A reel's crank knob has a soft rubber outside. Inside it, a stiff core turns on the crank's spindle. Heights are from the spindle's flange.

- Spindle: 6 mm across, 30.4 mm high, on a flange 12 mm across. A screw on its end, with a head 8 mm across and 3.1 mm high, keeps the knob on and must be reachable from the outer end.
- Rubber: its neck is only 12.5 mm across at about 13 mm height. Higher up it widens to a head 54 mm long and 24.6 mm thick. It must not turn or pull off the core.
- An end cap closes the knob; the floor under it lies at 45.8 mm and is 24 mm long.
- The hand pushes sideways with up to 95 N at 35.5 mm.
- Salt water, occasional oil.
- 20,000 a year.

The core is both bearing and skeleton, so it needs a stiff plastic that runs on steel: PA6 with 30 % glass, injection moulded. The bore is drilled to 6.2 mm after moulding, which keeps it straight over its 30 mm. The push lies beyond the bore's end, and the pressure there peaks at about 2.7 MPa.

The bore ends in a shoulder at 30 mm. The spindle stands 0.4 mm higher, so the screw can be tightened fully while the knob still turns. Above the shoulder a socket, 8.4 mm widening to 8.8 mm, lets the screw's head and a driver in from the cap's end.

Outside, the core is 9.2 mm across at the foot, so the narrow neck keeps about 1.5 mm of rubber. It widens to 11.8 mm at the top, round the socket. Two wings, 2 mm thick and 14 mm deep, reach 10 mm to either side along the knob's length and key the rubber against turning.

The part in CadQuery (millimetres):

```python
"""Knob core."""

import cadquery as cq

KNOB_Z = 35.5
SPINDLE_D = 6
SPINDLE_L = 30
SOCKET_D = 8.8
LID_Z = KNOB_Z + 10.3

r, step = SPINDLE_D / 2 + 0.1, SPINDLE_L - 4
core = (
    cq.Workplane("XZ")
    .polyline([
        (r, 0),
        (4.6, 0),
        (4.9, step),
        (5.7, step + 3),
        (5.9, LID_Z),
        (SOCKET_D / 2, LID_Z),
        (SOCKET_D / 2 - 0.2, SPINDLE_L),
        (r, SPINDLE_L),
    ])
    .close()
    .revolve(360, (0, 0, 0), (0, 1, 0))
)

# two wings key it in the rubber
wings = (
    cq.Workplane("XY", origin=(0, 0, LID_Z))
    .workplane(invert=True)
    .rarray(15, 1, 2, 1)
    .rect(5, 2)
    .extrude(14, taper=1)
)

result = core.union(wings)
```
